- Sheet for the stator core of a three-phase servo motor. Sixty make a stack 30 mm long: 180,000 a year.
- Datum: the motor's axis, angles from one tooth.
- Rotor: 29 mm across, eight poles, 6,000 rpm (400 Hz).
- Housing: bored 53 mm, stack bonded in. A rib at 0°, up to 6.1 mm wide, is there to key it. Past the bore, the room at that rib reaches 33 mm radius.
- Twelve coils, one round each tooth. A needle winds them through the slot mouths, which are lined with 0.2 mm paper on each side; it needs 1.6 mm clear.
- End insulators locate by six 1.3 mm pegs on a 48 mm circle, at 0°, 60° and so on.
- Torque 1.9 N m peak. Winding up to 155 °C.

At 180,000 a year a progressive die is the only sensible tool. Sixty sheets in 30 mm makes each 0.5 mm, and M400-50A keeps losses moderate at 400 Hz.

The bore is 30 mm, for an air gap of 0.5 mm. Twelve parallel teeth, 4 mm wide, leave slots that widen outward, where the coil can build thicker. The mouths are 2.4 mm: 2.0 mm remains between the liners for the needle. Behind the slots the yoke is 3.5 mm. A tooth's flux splits two ways there, so the yoke can spare some steel for holes.

Six 1.5 mm holes sit behind the tooth roots. They act as pilots in the die and in stacking, then take the insulators' pegs.

The outside is 52.95 mm, which leaves room for the bond. Two ears, 6.4 mm apart and reaching 28.4 mm radius, straddle the housing's rib, so the stack can hardly turn if the bond fails.

The model, in CadQuery:

```python
"""Lamination."""

import math
import cadquery as cq

BOND = 0.05
SHEET_T = 0.5
STATOR_D, STATOR_BORE, SLOTS, TOOTH_W, SLOT_MOUTH, SHOE_R, YOKE_R, SLOT_CORNER = 53, 30, 12, 4, 2.4, 16.3, 23, 0.4
PEG_R = 24
PEG_HOLE = 1.5
PEGS = 6
EAR_GAP, EAR_W, EAR_H = 6.4, 2, 1.5  # two ears key the stack to a rib of the housing
LINER_T = 0.2


def polar(r, angle):
    return r * math.cos(math.radians(angle)), r * math.sin(math.radians(angle))


def slot_room():
    """The winding room of the slot on +x, between two parallel-sided teeth."""
    inner = 180 / SLOTS - math.degrees(math.asin(TOOTH_W / 2 / SHOE_R))
    outer = 180 / SLOTS - math.degrees(math.asin(TOOTH_W / 2 / YOKE_R))
    return (
        cq.Workplane("XY")
        .moveTo(*polar(SHOE_R, -inner))
        .lineTo(*polar(YOKE_R, -outer))
        .threePointArc((YOKE_R, 0), polar(YOKE_R, outer))
        .lineTo(*polar(SHOE_R, inner))
        .threePointArc((SHOE_R, 0), polar(SHOE_R, -inner))
        .close()
        .extrude(SHEET_T)
        .edges("|Z")
        .fillet(SLOT_CORNER + LINER_T)
    )


def star(d, bore):
    """Yoke and twelve teeth, the first on +x."""
    mouth = (
        cq.Workplane("XY")
        .center(SHOE_R, 0)
        .rect(2 * (SHOE_R - STATOR_BORE / 2 + 1), SLOT_MOUTH)
        .extrude(SHEET_T)
    )
    slot = slot_room().union(mouth).val()
    slots = (
        cq.Workplane("XY")
        .polarArray(0, 180 / SLOTS, 360, SLOTS)
        .eachpoint(lambda loc: slot.moved(loc))
    )
    return cq.Workplane("XY").circle(d / 2).circle(bore / 2).extrude(SHEET_T).cut(slots)


ears = (
    cq.Workplane("XY")
    .pushPoints([(STATOR_D / 2, side * (EAR_GAP + EAR_W) / 2) for side in (-1, 1)])
    .rect(2 * EAR_H, EAR_W)
    .extrude(SHEET_T)
    .edges("|Z")
    .fillet(SLOT_CORNER)
)

# stacking pilots, which then take the insulators' pegs
pilots = (
    cq.Workplane("XY")
    .polarArray(PEG_R, 0, 360, PEGS)
    .circle(PEG_HOLE / 2)
    .extrude(SHEET_T)
)

result = star(STATOR_D - BOND, STATOR_BORE).union(ears).cut(pilots)
```
